A robot's wide rubber tyre holds no air, and this insert carries its tread. Measured from the tyre's middle plane, the cavity is 83 mm wide and reaches a radius of 81.2 mm in the middle, falling away to the shoulders. The insert sits on a rim barrel of 78.4 mm diameter between two 86 mm flanges, whose inner faces lie 22.3 mm to each side, and it has to pass over one of them. The wheels are the robot's only springs: in a drop each takes up to 900 N, and the tread should give about 18 mm. The robot weighs about 6.8 kg, so every gram in four wheels counts. 400 are needed a year.

Filling the whole cavity would make the wheel heavy, so the foam goes where it works: a full ring 60 mm wide between tread and rim, 42 mm thick in the middle. The shoulders stay empty, which saves about 0.2 litre of foam a wheel.

The ring follows the tyre's inside, so the tread lies on it without gaps. The bore is 76.4 mm, 2 mm under the barrel, and grips it by its own stretch. Passing an 86 mm flange stretches it by 13%, which closed-cell EVA foam allows. Recesses on both sides clear the flanges.

At 400 a year a simple shut mould is worthwhile. It parts at the middle plane, from which the ring's outside narrows and its recesses open outward, so the insert has no undercut. How far it gives at 900 N must be tested with the tyre on. Folding so firm a ring through the tyre's 78 mm mouth must be tried too. If it won't go, one cut across the ring lets it in, and the tyre holds the cut shut.

The drop is why the ring is full. A thin band on a 6 mm web and six 6 mm ribs would save another half litre a wheel, but it is too weak. With the tread 18 mm in, the ground presses on about 102 mm of the insert's length, and only the web and at most two ribs would stand under that, some 1250 mm². There 900 N makes 0.7 MPa, but soft foam squeezed by half bears about 0.1 MPa, or 125 N, and the tyre's thin wall adds little, so the tread would strike through to the flanges.

In the full ring all 60 mm of width bears, and the load falls to 0.15 MPa. The foam is squeezed by 43% in the middle of the 102 mm and not at all at the ends, so it has to bear that 0.15 MPa at about 30%. Soft foam can't, so the ring is of firm closed-cell EVA foam, about 100 kg/m³, ordered to that figure. Its 0.9 litre weighs about 90 g, and the four wheels' foam 360 g, or 5% of the robot.

The part in build123d (millimetres):

```python
"""Tyre foam. A full ring of firm closed-cell EVA between tread and rim; its mould parts at z = 0."""

import math
from build123d import *

TYRE_D, TYRE_W = 172, 87
TYRE_WALL, BEAD_D, BEAD_Z = 2, 78, 28
CROWN_R, SHOULDER_R, ROLL_R = 120, 24, 14
STUD_H = 2.8
CARCASS_R, SHOULDER_Z = TYRE_D / 2 - STUD_H, TYRE_W / 2 - SHOULDER_R
CROWN_ANGLE = math.degrees(math.asin(SHOULDER_Z / (CROWN_R - SHOULDER_R)))
WAIST_R = CARCASS_R - CROWN_R + (CROWN_R - SHOULDER_R) * math.cos(math.radians(CROWN_ANGLE))
RIM_FLANGE_D, RIM_FLANGE_T, BEAD_SQUEEZE = 86, 4, 0.3  # the tyre's bead is glued to the flange's outer face and squeezed against it by a ring screwed to the rim
BEAD_SEAT_Z = BEAD_Z - TYRE_WALL + BEAD_SQUEEZE
FOAM_Z, FOAM_BORE = 30, 76.4  # the full width bears in a drop
ON_BASE = (Align.CENTER, Align.CENTER, Align.MIN)


def facing(point, way, x_way=None):
    """A place at point whose z axis runs along way."""
    return Location(Plane(origin=point, z_dir=way, x_dir=x_way))


def carcass_section(inset, bore=BEAD_D):
    """What the tyre's skin encloses, inset from its outside."""
    with BuildSketch(Plane.XZ) as section:
        with BuildLine():
            CenterArc((WAIST_R, SHOULDER_Z), SHOULDER_R - inset, CROWN_ANGLE, 90 - CROWN_ANGLE)
            heel = CenterArc((WAIST_R, TYRE_W / 2 - ROLL_R), ROLL_R - inset, 90, 90) @ 1
            Polyline(heel, (heel.X, BEAD_Z - inset), (bore / 2, BEAD_Z - inset), (bore / 2, 0))
            mirror(about=Plane.XZ)
            CenterArc((CARCASS_R - CROWN_R, 0), CROWN_R - inset, -CROWN_ANGLE, 2 * CROWN_ANGLE)
        make_face()
    return section.sketch


with BuildPart() as foam:
    revolve(carcass_section(TYRE_WALL, FOAM_BORE), Axis.Z)
    Cylinder(TYRE_D / 2, 2 * FOAM_Z, mode=Mode.INTERSECT)
    for s in (1, -1):
        with Locations(facing((0, 0, s * (BEAD_SEAT_Z - RIM_FLANGE_T - 0.3)), (0, 0, s))):  # room for the rim's flange
            Cone(RIM_FLANGE_D / 2 + 0.5, RIM_FLANGE_D / 2 + 1, FOAM_Z, align=ON_BASE, mode=Mode.SUBTRACT)

result = foam.part
```
